The rear wall of an 88 mm joint drive does three jobs: it guides the rotor's rear bearing, carries the driver board and takes that board's heat.

Zero is the board's seat; measure forward into the motor. The housing is bored 84.00 mm for the first 5 mm, then steps in. Windings end at 5.5 mm and the rotor at 9.5. The bearing is 20 x 27 x 4 and lies from 4.6 to 8.6 mm; it must slide, with a wave washer 0.6 mm high behind it. An encoder disc of 46 mm diameter turns between 1.4 and 2.6 mm. A soft thermal pad, 3 mm thick when squeezed, lies outside that disc.

The board is held at three points on a 73 mm circle, at 90°, 210° and 330°. Three live 2.5 mm motor pins pass on a 62 mm circle, at 248°, 270° and 292°. Make it for 350 a year.

Heat and a true bearing seat both point to one turned piece of aluminium; I use 7075.

The web is 2 mm thick, from 3 to 5 mm. That leaves the 3 mm that the pad needs, and 0.4 mm ahead of the encoder disc. Outside a 68 mm recess, the rim runs the full 5 mm, so the board rests on a solid ring. It has three M2.5 threads right through it.

The rim is 84.09 mm, pressed into the 84 mm bore against its step. This gives the heat a tight metal path to the housing, and needs no screws.

A boss with a 1.5 mm wall reaches forward to 8.6 mm, 0.9 mm short of the rotor. Its 27.02 mm bore lets the bearing slide, and is 4.6 mm deep for bearing and washer. A 1 mm lip backs the washer.

The motor pins pass through 4.5 mm holes, so each has 1 mm of air to the metal.

The model, in OpenSCAD:

```openscad
/* Rear shield 88. Carries and cools the driver board. The rear rotor bearing slides in it, against a wave washer.
z = 0 is the drive's output face, and z points forward: the board's seat lies at z = -60. The board's angles are seen from behind, so they are negative here. */

$fn = 96;
eps = 0.01;

SHIELD_PRESS = 0.09;  // a bearing shield's press in its housing
BOND = 0.02;  // the rear bearing's play, which must stay free of retaining compound

// Depths count back from the output flange's face.
ENCODER_ROOM = 3;
CAP_SCREW = 2.5;
SPRING_ROOM = 0.6;
ROTOR_SHOULDER = 1;
CAP_ANGLES = [90, 210, 330];  // on the driver board
PHASE_ANGLES = [248, 270, 292];

screws = 73;  // circles of the cap's screws and of the phase pins
pins = 62;
pin = 2.5;

ring = 82;  // reducer's outside; the bore for the rear shield is 2 larger
floor = 13;  // depth of the reducer's seat
gear = 19;  // reducer's length
web = 2;  // bearing shields
stack = 12;  // lamination stack
turns = 4;  // end turns
ball = [20, 27, 4];  // rotor bearings: bore, outside, width

gear_end = floor + gear;
front_ball = gear_end + 1 + ball[2];  // depth of the front rotor bearing's back
iron = max(gear_end + web + 0.5 + turns, front_ball + ROTOR_SHOULDER);
shield = iron + stack + turns + 0.5;
board = shield + web + ENCODER_ROOM;
rear_ball = shield + web - 1 - SPRING_ROOM;  // depth of the rear rotor bearing's back

// Vertical holes on a circle of diameter circle_d, from z up.
module holes(circle_d, angles, z, d, depth) {
    for (a = angles)
        rotate([0, 0, a])
            translate([circle_d / 2, 0, z - eps])
                cylinder(d = d, h = depth + 2 * eps);
}

function xy(p) = [p[0], p[1]];
function toward(p, q, distance) = p + distance * (q - p) / norm(q - p);

// A turned profile's corners (radius, z); a third number chamfers that corner.
function chamfered(profile) = let (n = len(profile)) [
    for (i = [0 : n - 1])
        let (here = xy(profile[i]))
        for (p = len(profile[i]) > 2
                ? [for (k = [n - 1, 1]) toward(here, xy(profile[(i + k) % n]), profile[i][2])]
                : [here])
            p
];

module turned(profile) {
    rotate_extrude($fn = 360)
        polygon(chamfered(profile));
}

z = -shield - web;
seat = (ball[1] + BOND) / 2;
rim = (ring + 2 + SHIELD_PRESS) / 2;
recess = screws / 2 - 2.5;

rear_shield_profile = [
    [seat, ball[2] - rear_ball, 0.3],
    [seat + 1.5, ball[2] - rear_ball],
    [seat + 1.5, -shield],
    [rim, -shield, 0.2],
    [rim, -board, 0.2],
    [recess, -board],
    [recess, z],
    [seat - 1, z],
    [seat - 1, z + 1],
    [seat, z + 1]
];

difference() {
    turned(rear_shield_profile);
    holes(screws, -CAP_ANGLES, -board, CAP_SCREW, web + ENCODER_ROOM);
    holes(pins, -PHASE_ANGLES, z, pin + 2, web);
}
```
